A round steel plate, 146 mm across, shuts a 110 mm hand hole in the lid of an oil tank and carries the electrical terminals. Four M6 screws hold it, on a 128 mm circle at 45° to the line towards the lid's centre, and a housing of 150 mm inside diameter surrounds it. The joint between plate and lid needs a seal against oil vapour and splash at up to 85 °C, without pressure, that can be opened for repairs; 60 a year.

The screws stand close to the hole, so a seal inside their circle would be very narrow. I make it full-face instead: 146 mm outside like the plate, 110 mm inside like the hand hole, with four 6.6 mm holes. It is laid with its holes over the lid's threads, and the housing keeps it within 2 mm of centre while the plate goes down. The screws go in last, through plate and gasket, and then hold it in place.

That leaves 5.7 mm of rubber on both sides of each screw hole, nearly twice the thickness, so the webs can be cut cleanly and don't tear.

Nitrile stands the oil. Sheet of 3 mm, drawn down to 2.5 mm, evens out two flat plates with little force from the M6 screws.

The part in FreeCAD (millimetres):

```python
"""Terminal gasket."""

import math

import FreeCAD as App
import Part
from FreeCAD import Vector

GASKET_T = 3
HAND_HOLE = 110
TERMINAL_PLATE_D = 146
TERMINAL_SCREW_R = 64

gasket = Part.makeCylinder(TERMINAL_PLATE_D / 2, GASKET_T)
holes = [Part.makeCylinder(HAND_HOLE / 2, GASKET_T)]
for i in range(4):
    angle = math.radians(45 + i * 90)
    pos = Vector(TERMINAL_SCREW_R * math.cos(angle), TERMINAL_SCREW_R * math.sin(angle), 0)
    holes.append(Part.makeCylinder(6.6 / 2, GASKET_T, pos))

result = gasket.cut(holes)
Part.show(result)
```
